Air at up to 0.7 MPa drives this double-acting piston 10 mm each way in a gripper's cylinder, 63 H8 in hard-anodised aluminium; 1,000 are needed a year, as light as possible. Take heights from the rear stop, a flat boss 36 mm across standing 4.5 mm proud of the cylinder's end: the front wall lies at 20, is 6.5 mm thick and guides and seals a 16 mm rod, and 2 mm air holes enter the bore at -2.8 and 18.8. At the rear stop the rod must end at 27, where it carries a cam with an 11 g6 spigot 4 mm long, held by an M6 screw reaching 16.2 mm into the rod and tightened to 6 N m from the front while the piston is held from behind. It also carries a 57 x 3 O-ring and an elastic magnet ring, 55 x 61 x 3 mm when free.

Low mass and a hard running surface point to 6061-T6, hard anodised, with disc and rod in one piece. Both diameters and the spigot's socket are turned in one chucking, because they must run true in two fixed bores.

The disc is 12.5 mm thick. A dish 3 mm deep in its rear takes in the stop, which saves length and still leaves 1.5 mm behind the rim for air. In front, a 26 mm boss stands 0.5 mm proud and meets the wall at about 2,182 / 315 = 7 MPa.

The O-ring's groove is 2.55 mm deep to the bore and squeezes the 3 mm cord by 15%. The magnet stretches over a 58.5 mm lip onto a 56 mm seat, and that low lip also keeps the front air hole open at full stroke.

The screw has about 11 mm of full thread, nearly two diameters, which suits aluminium. Two 4 mm holes, 30 mm apart, take a pin spanner.

The part in CadQuery (millimetres):

```python
"""Piston. Its z counts from its own rear face, which lies 3 mm behind the rear stop's face when the piston rests there.
CAP_Z, PISTON_Z, WALL_Z, CAM_FLOOR and CAM_Z count from the gripper's rear face, 13.5 mm behind the rear stop's face."""

from math import radians, tan
import cadquery as cq

PISTON_STROKE = 10
EDGE, LEAD = 0.3, 0.5
SEAL_LEAD = 0.8  # length of a 20 degree lead-in that a seal passes, EDGE deep
DRILL_POINT = 140
RECESS_DEPTH = 2.5
BORE_D = 63
ROD_D = 16
WALL_Z, WALL_T = 33.5, 6.5  # inner wall
RING_T = 2.5
CAM_FLOOR = WALL_Z + WALL_T
CAP_Z = RECESS_DEPTH + RING_T
CAP_T = 4
CAP_STOP_H = 4.5
PISTON_T = 12.5
PISTON_PLAY, ROD_PLAY = 0.045, 0.025  # to the middle of f7, in bores of H8
DISH_D, DISH_DEPTH = 46, 3
SPANNER_D, SPANNER_SPAN, SPANNER_DEPTH = 4, 30, 4  # two holes by which it is held while the bolt is tightened
PISTON_Z = CAP_Z + CAP_T + CAP_STOP_H - DISH_DEPTH  # closed: the dish lies on the cap's stop
STOP_D = 26  # boss that meets the inner wall
STOP_TOP = WALL_Z - PISTON_STROKE - PISTON_Z
PISTON_GLAND_D, PISTON_GLAND_Z, PISTON_GLAND_W = 57.9, 2.2, 3.6
MAGNET_ID = 56
MAGNET_W = 3
MAGNET_Z = 8
MAGNET_PLAY = 0.1
MAGNET_LIP_D = 58.5
BOLT_D = 6
BOLT_PITCH = 1
ROD_CORE, ROD_THREAD, ROD_DRILLED = BOLT_D - BOLT_PITCH, 18.5, 21.5  # from the rod's end
CAM_GAP = 0.5
CAM_Z = CAM_FLOOR + CAM_GAP
ROD_END = CAM_Z - PISTON_Z
SPIGOT_D = 11
SOCKET_DEPTH = 4.5
PISTON_OD = BORE_D - PISTON_PLAY
ROD_OD = ROD_D - ROD_PLAY


def point_length(d):
    return d / 2 / tan(radians(DRILL_POINT / 2))


def half_section(points):
    """A closed outline of (radius, height) points, to be revolved about Z."""
    return cq.Workplane("XZ").polyline(points).close()


def blind_hole(d, depth, core, drilled):
    """A tapped or reamed hole from z = 0 down: its chamfer, its full size, and the drilling below."""
    tip = drilled + point_length(core)
    return half_section(
        [(0, 0), (d / 2 + EDGE, 0), (d / 2, -EDGE), (d / 2, -depth), (core / 2, -depth), (core / 2, -drilled), (0, -tip)]
    ).revolve(360, (0, 0, 0), (0, 1, 0))


# z from the rear face
r, rod, lip, socket = PISTON_OD / 2, ROD_OD / 2, MAGNET_LIP_D / 2, SPIGOT_D / 2
gland_top, magnet_top, floor = PISTON_GLAND_Z + PISTON_GLAND_W, MAGNET_Z + MAGNET_W + MAGNET_PLAY, ROD_END - SOCKET_DEPTH
rear = [(0, DISH_DEPTH), (DISH_D / 2 - DISH_DEPTH, DISH_DEPTH), (DISH_D / 2, 0), (r - LEAD, 0), (r, LEAD)]
gland = [(r, PISTON_GLAND_Z), (PISTON_GLAND_D / 2, PISTON_GLAND_Z), (PISTON_GLAND_D / 2, gland_top), (r, gland_top)]
magnet = [(r, MAGNET_Z - EDGE), (r - EDGE, MAGNET_Z), (MAGNET_ID / 2, MAGNET_Z), (MAGNET_ID / 2, magnet_top), (lip, magnet_top)]
front = [(lip, PISTON_T - LEAD), (lip - LEAD, PISTON_T), (STOP_D / 2, PISTON_T), (STOP_D / 2, STOP_TOP), (rod, STOP_TOP)]
end = [(rod, ROD_END - SEAL_LEAD), (rod - EDGE, ROD_END), (socket + EDGE, ROD_END), (socket, ROD_END - EDGE), (socket, floor), (0, floor)]
bolt_hole = blind_hole(BOLT_D, ROD_THREAD - SOCKET_DEPTH, ROD_CORE, ROD_DRILLED - SOCKET_DEPTH)
spanner_hole = half_section(
    [(0, 0), (SPANNER_D / 2 + EDGE, 0), (SPANNER_D / 2, EDGE), (SPANNER_D / 2, SPANNER_DEPTH), (0, SPANNER_DEPTH + point_length(SPANNER_D))]
).revolve(360, (0, 0, 0), (0, 1, 0))
piston = (
    half_section(rear + gland + magnet + front + end)
    .revolve(360, (0, 0, 0), (0, 1, 0))
    .cut(bolt_hole.translate((0, 0, floor)))
    .cut(spanner_hole.translate((-SPANNER_SPAN / 2, 0, DISH_DEPTH)))
    .cut(spanner_hole.translate((SPANNER_SPAN / 2, 0, DISH_DEPTH)))
)

result = piston
```
